Design the last segment of a robot finger that grasps light balls in class. Datum: the end joint's axis; x to the finger's back, y upwards.

- End joint at (0, 0): an M2 screw threads into the tip and clamps a 6.5 mm flange on one face.
- Folding link at (7.8, −4.1): an M2 screw threads in from the other face and clamps a 5 mm collar.
- There is no room for nuts.
- A stop nut, 4 mm across flats, stands at (4.4, −10.6). The tip must still be able to open by 8° from this position.
- The tip must reach at least 19 mm beyond the joint, with a blunt end towards the palm.
- Load: 2.4 N at the end, and knocks from pupils.
- 3,200 a year, cheap to replace.

With no nuts, both screws need a thread in the tip itself. That sets the thickness: 4 mm acrylic gives M2 two diameters of thread. The plate is laser-cut, then both holes are drilled and tapped.

The end is a 3.5 mm round whose far side lies 21.8 mm from the joint, so it meets a ball without a corner. The palm-side edge is convex all along, with no notch where a knock could start a crack.

The load makes 2.4 N × 18.3 mm = 44 N mm at the joint, and about 5 N in the link. A 3 mm radius round the link's screw covers the collar and leaves 2 mm of wall. At the joint the nearest edge is 5.2 mm from the axis, well outside the flange. Opened by 8°, the heel still clears the stop nut by 0.8 mm.

CAD program (build123d, mm):

```python
"""Fingertip. The origin is the finger's knuckle, so the end joint's axis stands at (-11.2, 59.5); x and y point as in the brief."""

from collections import namedtuple
from math import asin, atan2, cos, radians, sin
from build123d import *

Z = Vector(0, 0, 1)
TAPPED_T = 4  # acrylic sheet, so that M2 threads are two diameters deep
M2 = 2
SLEEVE_HOLE = 4
BOSS_R = 3
TAB_AT = 5.1
ANCHOR_REACH = 17.5
LEAD_IN = 0.3


def polar(length, angle):
    """A point at that length from the origin, leaning by angle from +y towards the palm (-x)."""
    return Vector(-length * sin(radians(angle)), length * cos(radians(angle)))


Linkage = namedtuple("Linkage", "middle end anchor tail nose heel stop lug")
FIRST_L = 32.4
SECOND_L = 29.3
TAIL_L = 9.7
STOP_L = 17.8
SECOND_LEAN = 22.5
FINGER_MIDDLE = Vector(0, FIRST_L)
FINGER = Linkage(
    middle=FINGER_MIDDLE, end=FINGER_MIDDLE + polar(SECOND_L, SECOND_LEAN), anchor=Vector(-ANCHOR_REACH, TAB_AT), tail=FINGER_MIDDLE - polar(TAIL_L, SECOND_LEAN),
    nose=Vector(-8, 30.4), heel=Vector(-3.4, 55.4), stop=FINGER_MIDDLE + polar(STOP_L, SECOND_LEAN), lug=Vector(8.5, -4),
)
FINGER_PAD = Vector(-22, 74.2)
TIP_OUTLINE = [(FINGER.heel, BOSS_R), (FINGER_PAD, 3.5), ((-3.8, 74), 20), ((-9.7, 61.8), 8)]


def belt(circles):
    """A face inside a line that runs anticlockwise round circles (centre, radius); a negative radius is a hollow."""
    circles = [(Vector(centre), radius) for centre, radius in circles]
    runs = []
    for (a, ra), (b, rb) in zip(circles, circles[1:] + circles[:1]):
        angle = atan2((b - a).Y, (b - a).X) - asin((rb - ra) / (b - a).length)
        right = Vector(sin(angle), -cos(angle))
        runs.append((a + right * ra, b + right * rb))
    with BuildSketch() as face:
        with BuildLine():
            for (start, end), (following, _) in zip(runs, runs[1:] + runs[:1]):
                Line(start, end)
                if (following - end).length > 1e-6:
                    TangentArc(end, following, tangent=end - start)
        make_face()
    return face.sketch


def plate_of(face, thickness, holes):
    """A flat plate with holes (centre, diameter); one of SLEEVE_HOLE's size would be countersunk at the top, but this part has none."""
    with BuildPart() as plate:
        extrude(face, amount=thickness, dir=Z)
        for centre, diameter in holes:
            with Locations(Vector(centre) + Z * thickness):
                if diameter == SLEEVE_HOLE:
                    CounterSinkHole(diameter / 2, diameter / 2 + LEAD_IN, counter_sink_angle=90)
                else:
                    Hole(diameter / 2)
    return plate.part


face = belt(TIP_OUTLINE)

result = plate_of(face, TAPPED_T, [(FINGER.end, M2), (FINGER.heel, M2)])
```
